We need 4,000 of these a year, two for each centrifuge: a holder that carries one deep-well plate and swings from level to upright as the rotor spins up to 4,000 rpm. The plate measures 127.76 x 85.48 mm, ±0.5, is 44 mm tall and weighs up to 330 g; its underside must lie 32 mm below the pivot line. That line is 88 mm from the spindle. Two fixed 22 mm journals lie on it, their end faces 144.6 mm apart, between rotor walls 160 mm apart. The holder must lift off them by hand when level. All through the swing it must stay inside a chamber of 166 mm radius about the spindle and under a lid that comes down to 54 mm above the pivot line. Expect 8.5 kN at each end from tray and plate. It is autoclaved at 121 °C.

Hanging by hand and swinging freely both call for open seats, so a post at each end has a 22.2 mm groove, open below, that drops over the journal. The groove's floor leaves 0.3 mm beside the journal's end.

Between the posts the tray works as a beam. Half the load, 8.5 kN, acts about 40 mm from the support; over the middle section's 2,000 mm³ that is 170 MPa, about a third of 7075-T6's yield. The tray is 15 mm thick there and thins toward the ends, where bending falls.

Tray and posts share one profile, so I saw lengths from an extruded bar and mill the rest, then anodise. The nest is 128.4 x 86.2 mm with 5 mm lips. Its corners are open, so a round cutter leaves nothing for the plate to foul. The tray's outer corners are cut off by 17 mm and its lower edges by 12, which keeps 5.9 mm to the chamber halfway out.

The model, in build123d:

```python
"""Carrier. A tray between two posts, whose grooves hang on the pivot pins."""

from build123d import *

JOURNAL_D = 22
NEST = (86.2, 128.4)  # SBS nest, for plates to ANSI/SLAS 1
ROOT_R, FLANK_R, BAY_R = 3, 5, 8  # each post's roots, toward the nest and at its flanks, and the ends of the bay before it
POST_W, POST_IN, POST_OUT, POST_TOP, POST_R, SEAT_Y, SEAT_W = 44, NEST[1] / 2 + ROOT_R, 79, 28, 3, 72, JOURNAL_D + 0.2
TRAY_W, NEST_Z, LIP_H, LEAD_IN, CORNER_GAP = 90, -32, 5, 1, 16.5
TRAY_Z, TRAY_KNEE, TRAY_END_Z, TRAY_CHAMFER, TRAY_CORNER = -47, 55, -38, 12, 17  # the tray is deepest in the middle, and its corners swing clear of the bowl
CUT = Mode.SUBTRACT
SIDES = (-1, 1)


def outline(*corners):
    """A face through corners (x, y) or (x, y, radius)."""
    with BuildSketch() as sketch:
        with BuildLine():
            Polyline(*[c[:2] for c in corners], close=True)
        make_face()
        for x, y, r in (c for c in corners if len(c) == 3):
            fillet(sketch.vertices().sort_by_distance((x, y, 0))[0], r)
    face = sketch.face()
    return face if face.normal_at().Z > 0 else -face


def carrier_section(stock=0):
    """The tray and its posts, with stock on both faces of each post."""
    inner, outer = POST_IN - stock, POST_OUT + stock
    half = [(TRAY_KNEE, TRAY_Z), (POST_OUT, TRAY_END_Z), (outer, TRAY_END_Z + 1), (outer, POST_TOP - LEAD_IN), (outer - LEAD_IN, POST_TOP), (inner + LEAD_IN, POST_TOP),
            (inner, POST_TOP - LEAD_IN), (inner, NEST_Z + LIP_H)]
    return [(s * y, z) for s in SIDES for y, z in half[::s]]


lip, half = NEST_Z + LIP_H, POST_W / 2
with BuildPart() as carrier:
    with BuildSketch(Plane.YZ):
        add(outline(*carrier_section()))
    extrude(amount=TRAY_W / 2, both=True)
    with BuildSketch(Plane.XZ):
        add(outline((0, TRAY_Z), (TRAY_W / 2 - TRAY_CHAMFER, TRAY_Z), (TRAY_W / 2, TRAY_Z + TRAY_CHAMFER), (TRAY_W / 2, lip), (half, lip, FLANK_R), (half, POST_TOP, POST_R), (0, POST_TOP)))
        mirror(about=Plane.YZ)
    extrude(amount=POST_OUT, both=True, mode=Mode.INTERSECT)
    with BuildSketch(), GridLocations(TRAY_W, 2 * POST_OUT, 2, 2):
        RegularPolygon(TRAY_CORNER, 4)
    extrude(amount=TRAY_Z, mode=CUT)
    for plane, start, wall, reach in ((Plane.XZ, 0, NEST[0] / 2, NEST[1] / 2), (Plane.YZ, NEST[1] / 2 - CORNER_GAP, NEST[1] / 2, TRAY_W)):  # the nest's corners are open
        with BuildSketch(plane):
            add(outline((start, NEST_Z), (wall, NEST_Z), (wall, lip - LEAD_IN), (wall + LEAD_IN, lip), (start, lip)))
            mirror(about=Plane.YZ)
        extrude(amount=reach, both=True, mode=CUT)
    with BuildPart(mode=CUT) as bays:
        with BuildSketch(Plane.XY.offset(NEST_Z)), GridLocations(0, 2 * (POST_IN - BAY_R), 1, 2):
            SlotCenterToCenter(POST_W + 2 * FLANK_R, 2 * BAY_R)
        extrude(amount=LIP_H)
        fillet(bays.edges().group_by(Axis.Z)[0], ROOT_R)
    for side in SIDES:
        with BuildSketch(Plane.XZ.offset(side * SEAT_Y)):
            SlotCenterPoint((0, TRAY_Z), (0, 0), SEAT_W)
        extrude(amount=side * POST_OUT, mode=CUT)

result = carrier.part
```
